Background: a cable tray on a factory floor comes in 2 m lengths. At each joint something must keep the two lengths in line and carry the protective earth across.

Requirements, from the middle of the joint:
- Tray ends are 6 mm apart.
- Trays are 145 mm wide outside, of 2 mm sheet, with their undersides 8 mm above the concrete.
- The walls must stay flush, because a moving cable chain slides between them.
- The nearest floor fixings begin 43 mm to either side.
- It is joined to one length in the shop and to the next on site, where only the top and sides can be reached.
- 100 pieces a year.

A flat plate under both tray ends does both jobs. It is laser-cut from 8 mm S235, so it fills the space down to the concrete and supports the ends directly.

Along the tray it measures 60 mm. Less the 6 mm gap, each tray end rests on 27 mm, and 13 mm stays free to the next fixing.

Across, it measures 160 mm, so a 7.5 mm ledge shows beside each wall. The site weld is laid on that ledge, from the side, with nothing to turn over.

The earth path is the plate and its welds, with no screw to work loose. There are no holes; the corners are rounded to 4 mm.

The part in build123d (millimetres):

```python
"""Tray splice."""

from functools import cache
from build123d import *

STRIP_T = 8
SPLICE_L, SPLICE_W = 60, 160


def outline(plane, corners):
    """A closed outline through corners (u, v) or (u, v, radius)."""
    area = sum(a[0] * b[1] - a[1] * b[0] for a, b in zip(corners, [*corners[1:], corners[0]]))
    with BuildSketch(plane, mode=Mode.PRIVATE) as sketch:
        Polygon(*[c[:2] for c in corners[::1 if area > 0 else -1]], align=None)
        for u, v, *radius in corners:
            if radius:
                fillet(sketch.vertices().sort_by_distance((u, v, 0))[0], radius[0])
    return sketch.sketch


def oblong(plane, u0, u1, v0, v1, *radius):
    return outline(plane, [(u0, v0, *radius), (u1, v0, *radius), (u1, v1, *radius), (u0, v1, *radius)])


@cache
def make_tray_splice():
    """Welded under each joint: it keeps the walls flush, and carries the earth from tray to tray."""
    with BuildPart() as p:
        extrude(oblong(Plane.XY, -SPLICE_L / 2, SPLICE_L / 2, -SPLICE_W / 2, SPLICE_W / 2, 4), STRIP_T)
    return p.part


result = make_tray_splice()
```
